A toy robot's right forearm is closed on the side toward its body by this piece, which shows half the elbow, the forearm and the fist. Distances run from the elbow axis: x from the seam toward the body, the hand toward -y, z up. Two 2.6 x 8 mm screws with 4.9 mm heads hold it, at y 0 and y -34, and thread into the outer half. The upper arm's tongue fills 6.3 mm beside the seam, 15.6 mm round, with an 8.1 mm hole, and swings 90 degrees from upward to rearward on a 13 mm neck. A sword of up to 10 g stands in the fist at y -55 on a shank 4.5 x 8 mm, half of it on this side, down to z -11.2. When the arm hangs, the thigh passes 16 mm from the seam. Quantity: 100,000 a year.

Screw heads belong on the side that faces the body, where they are least seen, so this half carries two wells. Each head bears 2.2 mm from the seam, which leaves most of the screw for the other half.

The well at the elbow does a second job. It is 7.7 mm across and reaches through the tongue's 8.1 mm hole, so the elbow turns about the screw. Around it a pocket 6.4 mm deep takes the tongue, and an L-shaped opening lets the neck swing its 90 degrees and stops it at both ends.

Inside the fist two floors, each 1.3 mm thick, have half a slot with 0.1 mm round the sword's shank.

The shape has no undercut from the seam, so a simple mould makes it in ABS, with walls of about 1.6 mm, but up to 2.7 mm under the forearm's rings, 3 mm round the elbow and 3.4 mm in the top finger, which sets the cooling time and may show a sink mark. The thumb is on this half. Fist and thumb stay within 12 mm of the seam, which leaves 4 mm to the thigh.

CAD program (CadQuery, mm):

```python
"""Right forearm inner."""

import math
import cadquery as cq

WALL = 1.6  # of all shells
DRAFT, RIB_DRAFT = 1.0, 0.6
X, Y, Z = cq.Vector(1, 0, 0), cq.Vector(0, 1, 0), cq.Vector(0, 0, 1)
FOREARM = 55
BIG_SCREW = (2.6, 8, 4.9, 2.2)
SPIGOT, SEAT = 0.8, 2.2  # a boss enters the other half by SPIGOT; the head bears SEAT from the seam
RUN = 0.2
TONGUE_R, TONGUE_X, TONGUE_NECK = 7.8, 6.3, 6.5
ELBOW = [(8.8, -13), (10.1, -11.6), (10.4, 0), (10.1, 11.6), (8.8, 13)]
FOREARM_SKIN = [(8, 3), (9.4, 10), (9.8, 15), (11.2, 16.5), (10.9, 17.6), (11.9, 18.8), (11.5, 19.9), (12.3, 21.1), (11.9, 22.2),
                (12.5, 23.4), [(12.3, 31), (10.8, 39)], (9, 41), (8.6, 48)]
FOREARM_ROOM = [(6.4, 2), (7.8, 10), (8.2, 15.6), (10.6, 23.4), [(10.7, 31), (9.3, 38.3)], (7.4, 40.3), (7, 50)]
GRIP = cq.Vector(0, -FOREARM, -3.2)
FIST_R, FINGER = 11.6, 5.9
TANG = (4.5, 8, 8)  # of sword and shield: thick, wide, below the fist's middle
FOREARM_SCREWS = [(0, 0, 0), (0, -34, 0)]


def sphere_middle(start, end):
    """The middle of the arc from start to end whose centre lies on the axis."""
    (r0, h0), (r1, h1) = start, end
    centre = (r0 * r0 + h0 * h0 - r1 * r1 - h1 * h1) / (2 * (h0 - h1))
    radius = math.hypot(r0, h0 - centre)
    angle = (math.atan2(h0 - centre, r0) + math.atan2(h1 - centre, r1)) / 2
    return radius * math.cos(angle), centre + radius * math.sin(angle)


def turned(profile, at=cq.Vector(0, 0, 0), way=Z):
    """A profile of (radius, height) revolved about way; [middle, end] in it is an arc, and [end] a piece of a sphere."""
    skew = cq.Vector(-4, 2, 3)
    radial = (skew - way * skew.dot(way)).normalized()
    here = (0, profile[0][1])
    section = cq.Workplane(cq.Plane(at, radial, radial.cross(way))).moveTo(*here)
    for step in profile if profile[0][0] else profile[1:]:
        if isinstance(step, list):
            middle = step[0] if len(step) > 1 else sphere_middle(here, step[0])
            here = step[-1]
            section = section.threePointArc(middle, here)
        else:
            here = step
            section = section.lineTo(*here)
    if here[0]:
        section = section.lineTo(0, here[1])
    return section.close().revolve(360, (0, 0, 0), (0, 1, 0))


def peg(at, way, d, length, draft=0):
    """A pin or a hole that starts with diameter d; it narrows by the draft, or widens if that is negative."""
    return turned([(d / 2, 0), (d / 2 - length * math.tan(math.radians(draft)), length)], at, way)


def flared(y0, y1, z0, z1, start, end):
    """A rectangle extruded along x from start to end; it widens by RIB_DRAFT."""
    growth = 2 * (end - start) * math.tan(math.radians(RIB_DRAFT))
    return (
        cq.Workplane("ZY", origin=(end, (y0 + y1) / 2, (z0 + z1) / 2))
        .rect(z1 - z0 + growth, y1 - y0 + growth)
        .extrude(end - start, taper=RIB_DRAFT)
    )


def head_well(at, way, screw):
    """The well that takes the screw's head: its body and its stepped hole."""
    d, _, head, _ = screw
    seat, shank = d + 0.05, d / 2 + 0.15
    hole = turned([(seat, -1), (seat, SPIGOT), (shank, SPIGOT), (shank, SEAT), (head / 2 + 0.2, SEAT), (head / 2 + 0.8, 60)], at, way)
    return peg(at, way, head + 2.8, 60, -RIB_DRAFT), hole


def palm(wall=0):
    return turned([(0, wall - 11.8), (7 - wall / 2, wall - 11.2), [(10.4 - wall, -6.4), (11.4 - wall, 0)],
                   [(10.4 - wall, 6.4), (7 - wall / 2, 11.6 - wall)], (0, 12.2 - wall)], GRIP + Y * 5)


def fist():
    fingers = [(1, -2 * FINGER - 0.9), (FIST_R - 4, -2 * FINGER - 0.6), (FIST_R - 2, -2 * FINGER)]
    for k in range(4):
        radius = FIST_R - 0.7 * (k == 0)
        fingers.append([(radius, (k - 1.5) * FINGER), (FIST_R - 1.5 - 0.6 * (k == 3), (k - 1) * FINGER)])
    return turned(fingers + [(FIST_R - 4, 2 * FINGER + 0.4), (1, 2 * FINGER + 0.7)], GRIP).union(palm())


thick, wide, _ = TANG
thumb = turned([(0, -6.4), [(3.7, -2.4)], (3.5, 4), [(0, 7.2)]], GRIP + cq.Vector(8, 2.4, 5.6), Y * -1)
half = turned(ELBOW, way=X).union(turned(FOREARM_SKIN, way=Y * -1)).union(fist()).union(thumb)
half = half.cut(cq.Workplane("YZ").rect(300, 300).extrude(-100))

# the groove across the fingers follows their face
lean = 4.5 * math.tan(math.radians(RIB_DRAFT))
groove = flared(GRIP.y - 5.3 + lean, GRIP.y - 4.7 - lean, -15 + lean, 7 - lean, 5, 14)
half = half.cut(groove.cut(turned([(FIST_R - 1, -20), (FIST_R - 1, 20)], GRIP)))

# the room inside, less the ribs of the socket and the wells of the screws
fist_room = turned([(1, 0.7 - 2 * FINGER), (FIST_R - 4.6, 1 - 2 * FINGER), (FIST_R - 3.2, -8.4), (FIST_R - 2.9, 0),
                    (FIST_R - 3.2, 8.4), (FIST_R - 4.6, 2 * FINGER - 1.2), (1, 2 * FINGER - 0.9)], GRIP).union(palm(WALL))
elbow_room = peg(cq.Vector(-1, 0, 0), X, 14.8, ELBOW[-1][1] - WALL + 1, DRAFT)
room = elbow_room.union(turned(FOREARM_ROOM, way=Y * -1)).union(fist_room)
for z in (GRIP.z - 6, GRIP.z + 3):
    room = room.cut(flared(GRIP.y - wide / 2 - 1.3, GRIP.y + wide / 2 + 1.3, z, z + 1.3, 0, 14))
wells = [head_well(cq.Vector(*at), X, BIG_SCREW) for at in FOREARM_SCREWS]
for body, _ in wells:
    room = room.cut(body)
half = half.cut(room)
for _, hole in wells:
    half = half.cut(hole)

# room for the upper arm's tongue, whose neck stops the elbow at both ends, and the weapon's slot
depth = TONGUE_X + RUN / 2
long, short = (16 - TONGUE_NECK) / 2, (16 + 4.6) / 2
sweep = (
    cq.Workplane("YZ").center(long, short).rect(16 + TONGUE_NECK, 16 - 4.6).extrude(depth, taper=RIB_DRAFT)
    .union(cq.Workplane("YZ").center(short, long).rect(16 - 4.6, 16 + TONGUE_NECK).extrude(depth, taper=RIB_DRAFT))
)
ring = peg(cq.Vector(0, 0, 0), X, 2 * TONGUE_R + 0.6, depth, RIB_DRAFT).cut(peg(cq.Vector(-1, 0, 0), X, 8.4, 14, -RIB_DRAFT))
slot = cq.Workplane("XY", origin=(0, GRIP.y, GRIP.z - 9)).box(thick + RUN, wide + RUN, 25, centered=(True, True, False))

result = half.cut(sweep).cut(ring).cut(slot)
```
